A telecom power unit slides into a bay between others and blows its cooling air from front to rear. This part closes the top of its enclosure and completes the air duct. We need 50,000 a year.

Datum: x from the left side, y back from the front face, z up from the underside, in mm.

- Side walls below it: outer faces x = 1.21 and 117.59, top edges z = 81.5. M3 threads lie in or behind them at z = 76.6: left y = 25, 135, 240; right y = 13.5, 135, 240.
- Front panel: top flange ends at y = 5.5, upper face z = 84. Its left flange fills x = 0 to 1.21 back to y = 8.5.
- A rail lies on the right wall up to z = 71.5.
- Bay limits: x = -1 to 119, z up to 84.5. Nothing may catch when sliding.
- Rear plane y = 265.
- A live heat sink ends at z = 79.6; insulating film 0.5 thick goes between.
- Indoor air, 45 °C, dry.

The cover must shut the duct, stay smooth outside and keep its distance from a live sink. A plain inverted channel without vents does all three. It is stamped from 0.91 mm galvanised coil and bent at 1 mm inside radius.

The top's outer face is level with the panel at z = 84, which leaves 3.5 mm of air over the sink, part of it filled by the film. The skirts reach down to z = 72. They lap the walls by 9.5 mm and stop 0.5 mm above the rail.

Six countersunk holes keep the screws flush. A usual M3 flat head of 5.5 mm would need (5.5 - 3.3) / 2 = 1.1 mm of depth, more than the sheet has. I use a small head of 4.6 mm, whose cone takes 0.65 mm.

The front edge starts at y = 5.9, 0.4 mm behind the panel's flange. The left skirt is cut back to y = 9.5 to clear the panel's side flange. The right one starts at y = 7.

CAD program (CadQuery, mm):

```python
"""Cover."""

import cadquery as cq

BODY_W, BODY_D, BODY_H = 118.5, 265, 84
THIN = 0.91
THICK = 1.21
CASE_R = 1
LEFT, RIGHT = THICK, BODY_W - THIN  # outer faces of the base's walls
COVER_FRONT = 5.9
SKIRT_LOW = 72
SKIRT_FRONT = (9.5, 7)  # left, right
COVER_NOTCH = 2.5
COUNTERSINK_D, COUNTERSINK_HOLE = 4.6, 3.3  # for a small flat head, whose whole cone lies in the cover's sheet
COVER_Z = 76.6
TAIL_SCREW = (13.5, COVER_Z)  # through cover and right wall, into a thread behind the wall
LEFT_SCREWS = [(y, COVER_Z) for y in (25, 135, 240)]
RIGHT_SCREWS = [TAIL_SCREW, *LEFT_SCREWS[1:]]


def size(span):
    return span[1] - span[0]


def block(x, y, z):
    """Box over the given spans."""
    return cq.Workplane("XY", origin=(x[0], y[0], z[0])).box(size(x), size(y), size(z), centered=False)


# Bent sheet: a rounded block less its rounded inside
length = (COVER_FRONT, BODY_D)
inside = (
    block((LEFT, RIGHT), length, (SKIRT_LOW, BODY_H - THIN))
    .edges("|Y and >Z")
    .fillet(CASE_R)
)
cover = (
    block((LEFT - THIN, RIGHT + THIN), length, (SKIRT_LOW, BODY_H))
    .edges("|Y and >Z")
    .fillet(CASE_R + THIN)
    .cut(inside)
)

# Notches at the front corners
cover = cover.cut(block((0, LEFT - THIN + COVER_NOTCH), (0, SKIRT_FRONT[0]), (0, BODY_H)))
cover = cover.cut(block((BODY_W - COVER_NOTCH, BODY_W), (0, SKIRT_FRONT[1]), (0, BODY_H)))

# Countersunk screw holes in the side walls
cover = (
    cover.copyWorkplane(cq.Workplane("ZY", origin=(LEFT - THIN, 0, 0)))
    .pushPoints([(z, y) for y, z in LEFT_SCREWS])
    .cskHole(COUNTERSINK_HOLE, COUNTERSINK_D, 90, depth=THIN)
)
cover = (
    cover.copyWorkplane(cq.Workplane("YZ", origin=(BODY_W, 0, 0)))
    .pushPoints(RIGHT_SCREWS)
    .cskHole(COUNTERSINK_HOLE, COUNTERSINK_D, 90, depth=THIN)
)

result = cover
```
